- Upright wall of a 35 kg drone battery that slides down into its bay by hand.
- Datum: pack centre, with z = 0 on the base plate's top. The deck plate's underside is at z = 342. Both plates have 4.5 mm holes at (±160, ±72).
- Inside: a cell block of 300 x 143 mm that makes 1.35 kW and gives off its heat through the long sides.
- Guides in the bay: one 59 mm wide, the other 79 mm, with faces at x = ±163.2. The pack must go in only one way round.
- A 6 mm latch pin reaches in to 157.7 mm from the centre, at z = 303.5 and 18 mm to the left of the guide's middle, seen from outside the pack. It may meet either end, and no water may enter there.
- Bay: ±181 mm along, ±86 mm across.
- 400 a year.

Everything but the latch holes and the screw holes is the same at every height, so the shell is an extrusion, sawn to 342 mm. Its die replaces four walls and their seams. 6063 extrudes well and conducts heat.

The outline is 336 x 160 mm with a 3.2 mm wall. Each end has a channel 6 mm deep, 60 mm wide at one end and 80 mm at the other. The wide guide can't enter the narrow channel, so a reversed pack stops at once. The guides have 0.5 mm of play on each side.

Three panels in each long side are sunk by 3 mm. They bring the wall to 2.3 mm from the cells, a gap that a thin heat-conducting pad can fill.

Solid round ports in the corners run the full height and take M4 threads at both ends. The die can't set the places of these holes: over 320 mm an extrusion can be out by 1 mm or more, and the plates' 4.5 mm holes allow only 0.5 mm between two screws. So the ports are drilled 3.3 mm wide and 17 mm deep in a jig at each end, and tapped. Behind the latch the wall grows to 8.2 mm, so its 8 mm hole ends blind and the shell stays closed.

CAD program (CadQuery, mm):

```python
"""Pack shell. Here z = 0 lies 222 mm above the base plate's top."""

import cadquery as cq

PITCH = {3: 0.5, 4: 0.7, 5: 0.8, 6: 1, 8: 1.25, 10: 1.5, 12: 1.75}
SHELL, SHELL_R, SHELL_T, SHELL_Z = (336, 160), 8, 3.2, (-222, 120)
PANELS, PANEL_DEPTH = ((-102, 80), (0, 92), (102, 80)), 3
PORT, PORT_THREAD, PORT_DRILL = (160, 72), 14, 17  # screw ports, extruded solid, then drilled in a jig and tapped
CHANNELS, CHANNEL_DEPTH, CHANNEL_RIB = {-1: 60, 1: 80}, 6, (14, 5)  # guide channels of two widths, so that a pack goes in only one way round
LATCH = (-18, 81.5)
LATCH_HOLE = (8, 5)
SIDES = (-1, 1)


def four(x, y):
    return [(a * x, b * y) for a in SIDES for b in SIDES]


def level(z, up=1):
    """A level face that looks up, or down with y reversed."""
    return cq.Plane((0, 0, z), (1, 0, 0), (0, 0, up))


def end(x, out):
    """An upright face that looks along x; its own y is z."""
    return cq.Plane((x, 0, 0), (0, out, 0), (out, 0, 0))


def holes(face, points, d, depth):
    return cq.Workplane(face).pushPoints(points).circle(d / 2).extrude(-depth)


def drilled(face, points, d, depth):
    """Blind holes that end in the drill's point."""
    drill = (
        cq.Workplane("XZ")
        .polyline([(0, 0), (d / 2, 0), (d / 2, -depth), (0, -depth - 0.3 * d)])
        .close()
        .revolve()
        .val()
    )
    return cq.Workplane(face).pushPoints(points).eachpoint(lambda loc: drill.moved(loc), True)


def pack_outline(inset=0, panels=False):
    """The plan of the pack: a guide channel in each end, and sunk panels in the long sides."""
    plan = (
        cq.Sketch()
        .rect(SHELL[0] - 2 * inset, SHELL[1] - 2 * inset)
        .vertices()
        .fillet(SHELL_R - inset)
        .reset()
    )
    for side, width in CHANNELS.items():
        plan = (
            plan.push([(side * SHELL[0] / 2, 0)])
            .rect(2 * (CHANNEL_DEPTH + inset), width + 2 * inset, mode="s")
            .reset()
        )
    for x, width in PANELS * panels:
        plan = (
            plan.push([(x, -SHELL[1] / 2), (x, SHELL[1] / 2)])
            .rect(width + 2 * inset, 2 * (PANEL_DEPTH + inset), mode="s")
            .reset()
        )
    return plan


CHANNEL_X = SHELL[0] / 2 - CHANNEL_DEPTH
LENGTH = SHELL_Z[1] - SHELL_Z[0]

base = cq.Workplane(level(SHELL_Z[0]))
outside = base.placeSketch(pack_outline(0, True)).extrude(LENGTH)
inside = base.placeSketch(pack_outline(SHELL_T, True)).extrude(LENGTH)
ribs = (
    cq.Workplane(level(SHELL_Z[0]))
    .pushPoints(four(CHANNEL_X - SHELL_T, LATCH[0]))
    .rect(2 * CHANNEL_RIB[1], CHANNEL_RIB[0])
    .extrude(LENGTH)
    .edges("|Z")
    .fillet(1)
    .intersect(outside)
)
ports = cq.Workplane(level(SHELL_Z[0])).pushPoints(four(*PORT)).circle(6.5).extrude(LENGTH)

shell = outside.cut(inside).union(ribs).union(ports)
for face in (level(SHELL_Z[1]), level(SHELL_Z[0], -1)):
    shell = shell.cut(holes(face, four(*PORT), 4, PORT_THREAD))
    shell = shell.cut(drilled(face, four(*PORT), 4 - PITCH[4], PORT_DRILL))
for side in SIDES:
    shell = shell.cut(drilled(end(side * CHANNEL_X, side), [LATCH], *LATCH_HOLE))

result = shell
```
